We need 600,000 sheets a year for the stator cores of a 6,000 rpm servo motor. Bonded together they make a core 50 mm long, which must sit tight in an aluminium bore of 62 mm H6 even when 80 K warmer, and go in with the aluminium heated to 180 °C. Inside turns an eight-pole rotor 32 mm across. Twelve coils of 68 turns of 0.45 mm wire go one on each tooth, laid by a winding needle that works in a 1.8 mm gap. Each tooth carries 0.31 mWb at 400 Hz.

The flux reverses at 400 Hz, so I use 0.5 mm electrical steel, M400-50A, stamped in a progressive die. Strip with bonding varnish on both sides insulates the sheets and joins them when baked.

The teeth are 4.6 mm wide with parallel sides. At 97% iron they carry 0.31 mWb / (4.6 x 48.5 mm²) = 1.39 T. The yoke is 3.1 mm at its thinnest, beside the slot corners. It takes 0.58 of a tooth's flux, which gives 1.19 T. Both stay below saturation, and the rest is left to copper.

The slot mouths are 2.2 mm wide, so the needle passes. The 33 mm bore leaves 0.5 mm round the rotor. Outside, 62.08 mm with a tolerance of +0.085 gives 0.061 to 0.165 mm of grip. The warm aluminium gives up about 0.057 mm of it, and at 180 °C the bore opens by 0.23 mm, enough for the largest sheet.

The model, in CadQuery:

```python
"""Stator lamination."""

import math
import cadquery as cq

STATOR_BORE = 62
SLOTS = 12
SHEET_T = 0.5
STATOR_D, STATOR_ID = STATOR_BORE + 0.08, 33  # a shrink fit, of which the warm housing gives up 0.06
TOOTH_W, SLOT_MOUTH, SLOT_NECK, SLOT_TOP, SLOT_FLOOR, SLOT_R = 4.6, 2.2, 17.3, 18, 27.6, 0.6
HALF_PITCH = 180 / SLOTS


def lean(depth, angle):
    return depth * math.tan(math.radians(angle))


def slot_half_width(u, inset=0.0):
    """Half the width of a slot, u from the axis, inside a lining of that thickness."""
    return lean(u, HALF_PITCH) - (TOOTH_W / 2 + inset) / math.cos(math.radians(HALF_PITCH))


def slot_cutter():
    """One slot, along X."""
    side = [(STATOR_ID / 2 - 1, SLOT_MOUTH / 2), (SLOT_NECK, SLOT_MOUTH / 2), (SLOT_TOP, slot_half_width(SLOT_TOP)), (SLOT_FLOOR, slot_half_width(SLOT_FLOOR))]
    neck = cq.selectors.BoxSelector((SLOT_NECK - 0.01, -SLOT_TOP, -1), (SLOT_TOP + 0.01, SLOT_TOP, SHEET_T + 1))
    return (
        cq.Workplane("XY")
        .polyline([(u, -v) for u, v in side] + side[::-1])
        .close()
        .extrude(SHEET_T)
        .edges("|Z and >X")
        .fillet(SLOT_R)
        .edges("|Z")
        .edges(neck)
        .fillet(SLOT_R / 2)
    )


sheet = cq.Workplane("XY").circle(STATOR_D / 2).circle(STATOR_ID / 2).extrude(SHEET_T)
slot = slot_cutter()
for i in range(SLOTS):
    sheet = sheet.cut(slot.rotate((0, 0, 0), (0, 0, 1), (2 * i + 1) * HALF_PITCH))

result = sheet
```
